Two posts hold up the front of a small quadcopter's top deck, beside its camera, and 4,000 are needed a year. Each fills the 26 mm between the lower plate's upper face and a 7 mm washer under the deck, and receives an M3 screw on its axis at either end, each reaching 5 mm in; an upright camera plate stands 2.75 mm from that axis. Allow for the whole deck load of 32 N falling on one post, and for repeated dismantling after crashes outdoors.

The camera plate limits the post to a radius of 2.75 mm. A 5 mm bar leaves a 0.25 mm gap and still has 1 mm of wall round an M3 thread. The load is small: 32 N over the 12.6 mm² left beside the thread is 2.5 MPa. Clamping and knocks matter more, so the post is metal.

6061-T6 aluminium is light, turns cleanly from bar and can be anodised against weather. Turning suits it, since every feature lies on one axis.

The length is 26 mm. Each end is threaded 7 mm deep, 2 mm beyond the screw's reach, so a screw clamps before it runs out of thread. The 2.5 mm tap drill runs right through, which leaves no blind hole to trap chips. Small 0.2 mm chamfers take the burrs off the outer rims. At a sharp thread mouth, a burr raised by the tap would keep the end from seating flat, so both mouths are countersunk to 3.2 mm before tapping, which leaves a flat ring 0.7 mm wide.

The model, in CadQuery:

```python
"""Long standoff."""

import cadquery as cq

PLATE_T = 2
ARM_T = 5
BUMPER_T = 3
INSIDE_H = 20
WASHER_T = 1
NOSE_Z = BUMPER_T
ARM_Z = NOSE_Z + PLATE_T
FLOOR_Z = ARM_Z + ARM_T
FLOOR_TOP = FLOOR_Z + PLATE_T
DECK_Z = FLOOR_TOP + INSIDE_H
STANDOFF_D, STANDOFF_THREAD = 5, 7
MOUTH_D = 3.2  # countersunk before tapping, so that no burr stands on the ends
LONG_STANDOFF = DECK_Z - WASHER_T - ARM_Z
length = LONG_STANDOFF

post = (
    cq.Workplane("XY")
    .circle(STANDOFF_D / 2)
    .extrude(length)
    .faces("<Z or >Z")
    .edges()
    .chamfer(0.2)
    .faces(">Z")
    .workplane()
    .cboreHole(2.5, 3, STANDOFF_THREAD)
    .faces("<Z")
    .workplane()
    .hole(3, STANDOFF_THREAD)
)
post = (
    post.faces("<Z or >Z")
    .edges(cq.selectors.RadiusNthSelector(0))
    .chamfer((MOUTH_D - 3) / 2)
)

result = post
```
